In the edge of an interior door, one visible brass-coloured piece closes the latch: it fills the standard recess, 57 by 25.4 mm with 6.35 mm corners, and is held by two countersunk wood screws with 8 mm heads, 41.3 mm apart about the centre. Through the centre slides a bolt, 18 mm round with flats 12 mm apart, whose wider shoulder stops against the back of this piece under a 2.3 N spring each time the door latches. A second plate, 0.91 mm thick with 7.6 mm holes on the screw centres, must be fixed tight behind it for good, trapping the flared lip of a tube between the two; 200,000 are needed a year.

The outline and screw centres come from the door. What is left is to join two plates and seat two screws without adding pieces, and drawn collars do both.

The plate is DC01 steel, 1.21 mm thick, because the collars need ductile strip; brass plating and lacquer give the colour. The bolt's opening is 18.3 by 12.3 mm, 0.15 mm clear all round, which leaves metal for the shoulder to land on.

At each screw a collar, 7.4 mm outside and 6.2 mm inside, is drawn out of the sheet. It passes through the second plate with 0.1 mm to spare a side and is rolled over to an 8.8 mm head, 0.9 mm high. Rolling clamps the plates on the tube's lip, and the front of each collar is sunk to 8 mm, so the screw heads can lie in it.

The part in CadQuery (millimetres):

```python
"""Faceplate. Two drawn collars pass through the back plate and are rolled over it, which also sinks the screw seats."""

import cadquery as cq

PLATE_H, PLATE_W, PLATE_R, HOLE_PITCH, SHEET = 57, 25.4, 6.35, 41.3, 1.21  # ANSI A156.115 latch front
BACK_T, EYE_D, EYE_HEAD_D, EYE_HEAD_H, SINK_D = 0.91, 6.2, 8.8, 0.9, 8
BOLT_R = 9
BOLT_W = 12


def bolt_section(play=0):
    return (
        cq.Workplane("XY")
        .circle(BOLT_R + play)
        .extrude(SHEET)
        .intersect(cq.Workplane("XY").rect(3 * BOLT_R, BOLT_W + 2 * play).extrude(SHEET))
    )


plate = (
    cq.Workplane("XY")
    .rect(PLATE_H, PLATE_W)
    .extrude(SHEET)
    .edges("|Z")
    .fillet(PLATE_R)
    .cut(bolt_section(0.15))
)

eye = (
    cq.Workplane("XZ")
    .polyline([
        (0, 0),
        ((EYE_D + SHEET) / 2, 0),
        ((EYE_D + SHEET) / 2, SHEET + BACK_T),
        (EYE_HEAD_D / 2, SHEET + BACK_T),
        (EYE_HEAD_D / 2 - 0.5, SHEET + BACK_T + EYE_HEAD_H),
        (0, SHEET + BACK_T + EYE_HEAD_H),
    ])
    .close()
    .revolve(360, (0, 0), (0, 1))
)

result = (
    plate
    .union(eye.translate((-HOLE_PITCH / 2, 0, 0)))
    .union(eye.translate((HOLE_PITCH / 2, 0, 0)))
    .faces("<Z")
    .workplane(origin=(0, 0, 0))
    .rarray(HOLE_PITCH, 1, 2, 1)
    .cskHole(EYE_D, SINK_D, 90)
)
```
